Two hydraulic cylinders pull and push on the boom of our glazing robot. Each has an eye 40 mm wide on a 25 mm pin of hardened and tempered 42CrMo4. The pin is held by two 12 mm cheek plates whose inner faces are 120 mm apart, with the eye midway between them.

We need a part that fills the space on either side of the eye and supports the pin there. It belongs to the cheek, and the eye must still turn freely. The bigger cylinder loads its pin with up to 50 kN, square to it. At one of the two places the boom's underside runs 60 mm above the pin's centre line.

Four per machine makes 480 a year. The boom is a weldment, painted, and used outdoors.

Left to span from cheek to cheek, the pin would bend: 25 kN x 56 mm = 1.4 kN m, or about 910 MPa in a 25 mm pin. That is too much even for 42CrMo4. The boss carries the support right up to the eye.

It is 39 mm long, which leaves 1 mm beside the eye. On 25 x 39 mm, half the load presses the bore with 26 MPa, so plain S355 will do, and it welds well to the cheek. The outside is 50 mm. That leaves a wall of 12.5 mm and stays well clear of the boom.

It is turned from bar with 0.5 mm broken edges. The 25 mm bore is reamed in line with the opposite one after welding, because the heat moves it.

The part in FreeCAD (millimetres):

```python
"""Long boss."""

import FreeCAD as App
import Part
from FreeCAD import Vector

BOOM_W = 120
PIN_D = 25
BOSS_D = 50
EYE_W = 40


def turn(*profile):
    """Revolves corners (radius, height) about the Z axis."""
    points = [Vector(r, 0, z) for r, z in profile]
    face = Part.Face(Part.makePolygon(points + points[:1]))
    return face.revolve(Vector(0, 0, 0), Vector(0, 0, 1), 360)


def sleeve(inner, outer, z0, z1, c=0.5):
    """Corners of a ring with broken edges."""
    a, b = inner / 2, outer / 2
    return [(a + c, z0), (b - c, z0), (b, z0 + c), (b, z1 - c), (b - c, z1), (a + c, z1), (a, z1 - c), (a, z0 + c)]


def pin_boss(length):
    return turn(*sleeve(PIN_D, BOSS_D, 0, length))


def make_long_boss():
    return pin_boss(BOOM_W / 2 - EYE_W / 2 - 1)


result = make_long_boss()
Part.show(result)
```
